Design the sheet for the stator core of a four-pole, three-phase servo motor; 530 of them make a core 265 mm long, so 530,000 are needed a year. From the motor's axis outward, the rotor reaches a radius of 55 mm and needs 1 mm of air, and the aluminium housing has a 175 mm bore that is shrunk on hot, over epoxy that cures while housing and core are both at 150 °C; two opposite keys, 6 mm wide, stand in from that bore to a radius of 85.3 mm. The winding has three slots per pole and phase, each with 14 conductors of five 1.12 mm wires plus insulation, the flux is 6.2 mWb a pole at up to 112 Hz, and the stack is joined by four welded seams along its outside that must not stand proud.

Three slots for each of three phases and four poles make 36. The sheet is M400-50A, 0.5 mm thick, stamped in a progressive die, which this number well repays.

The bore is 112 mm and the outside 175.08, for the shrink fit. Aluminium grows more than steel, so these 0.08 mm alone would be lost about 40 K above room temperature; at 150 °C the housing stands some 0.17 mm wider than the core, and the epoxy that cures in this gap keeps the grip when the motor runs warm. Teeth are 3.2 mm wide with parallel flanks, so their flux density stays even: the fullest carries 6.2 / 9 x π/2 = 1.08 mWb, or about 1.3 T. Slots end at a radius of 77 mm. The 10.5 mm behind them carry half a pole's flux at 1.1 T.

That leaves about 162 mm² a slot for 69 mm² of copper and its insulation. The mouth is 2.5 mm wide, so single wires pass.

Four notches, 6.4 mm wide and 2 deep, sink the weld seams. Two keyways, 6.1 mm wide and 2.5 deep, leave the keys 0.3 mm at the top. Notches and keyways all lie behind teeth, where the steel is deepest.

The part in CadQuery (millimetres):

```python
"""Lamination."""

import math
import cadquery as cq

CORE_D = 175
CORE_BORE = 112
CORE_SHRINK = 0.08
LAMINATION_T = 0.5
SLOTS, TOOTH_W, SLOT_MOUTH, SLOT_FROM, SLOT_TO, SLOT_R = 36, 3.2, 2.5, 57.5, 77, 3
WELD_NOTCH_W, WELD_NOTCH_DEEP, WELD_NOTCH_R, WELD_NOTCH_ANGLES = 6.4, 2, 1, range(45, 360, 90)
CORE_KEY_ANGLES = (35, 215)
CORE_KEY_W = 6
CORE_KEYWAY_DEEP = 2.5
CORE_KEYWAY_R = 0.3
CORE_KEYWAY_W = CORE_KEY_W + 0.1  # the core slides freely over the keys, and its epoxy fills this play


def slope(angle, length):
    return length * math.tan(math.radians(angle))


SLOT_PITCH = 360 / SLOTS


def slot_half_width(x, inset=0):
    """The teeth have parallel flanks, so a slot widens outward."""
    return slope(SLOT_PITCH / 2, x) - (TOOTH_W / 2 + inset) / math.cos(math.radians(SLOT_PITCH / 2))


def slot_corners(start, inset=0):
    """A slot that lies along +X, from start outward, inside a lining of thickness inset."""
    end = SLOT_TO - inset
    near, far = slot_half_width(start, inset), slot_half_width(end, inset)
    return [(start, -near), (end, -far), (end, far), (start, near)]


SLOT_CORNERS = [(CORE_BORE / 2 - 1, -SLOT_MOUTH / 2), (SLOT_FROM, -SLOT_MOUTH / 2), *slot_corners(SLOT_FROM), (SLOT_FROM, SLOT_MOUTH / 2), (CORE_BORE / 2 - 1, SLOT_MOUTH / 2)]

slot = (
    cq.Workplane("XY")
    .polyline(SLOT_CORNERS)
    .close()
    .extrude(LAMINATION_T)
    .edges("|Z")
    .edges(">X")
    .fillet(SLOT_R)
)
weld_notch = (
    cq.Workplane("XY")
    .box(2 * WELD_NOTCH_DEEP, WELD_NOTCH_W, LAMINATION_T, centered=(True, True, False))
    .edges("|Z")
    .fillet(WELD_NOTCH_R)
)
keyway = (
    cq.Workplane("XY")
    .box(2 * CORE_KEYWAY_DEEP, CORE_KEYWAY_W, LAMINATION_T, centered=(True, True, False))
    .edges("|Z")
    .fillet(CORE_KEYWAY_R)
)

lamination = (
    cq.Workplane("XY")
    .circle((CORE_D + CORE_SHRINK) / 2)
    .circle(CORE_BORE / 2)
    .extrude(LAMINATION_T)
    .polarArray(0, 0, 360, SLOTS)
    .eachpoint(lambda loc: slot.val().moved(loc), combine="cut")
    .polarArray(CORE_D / 2, WELD_NOTCH_ANGLES[0], 360, len(WELD_NOTCH_ANGLES))
    .eachpoint(lambda loc: weld_notch.val().moved(loc), combine="cut")
    .polarArray(CORE_D / 2, CORE_KEY_ANGLES[0], 360, len(CORE_KEY_ANGLES))
    .eachpoint(lambda loc: keyway.val().moved(loc), combine="cut")
)

result = lamination
```
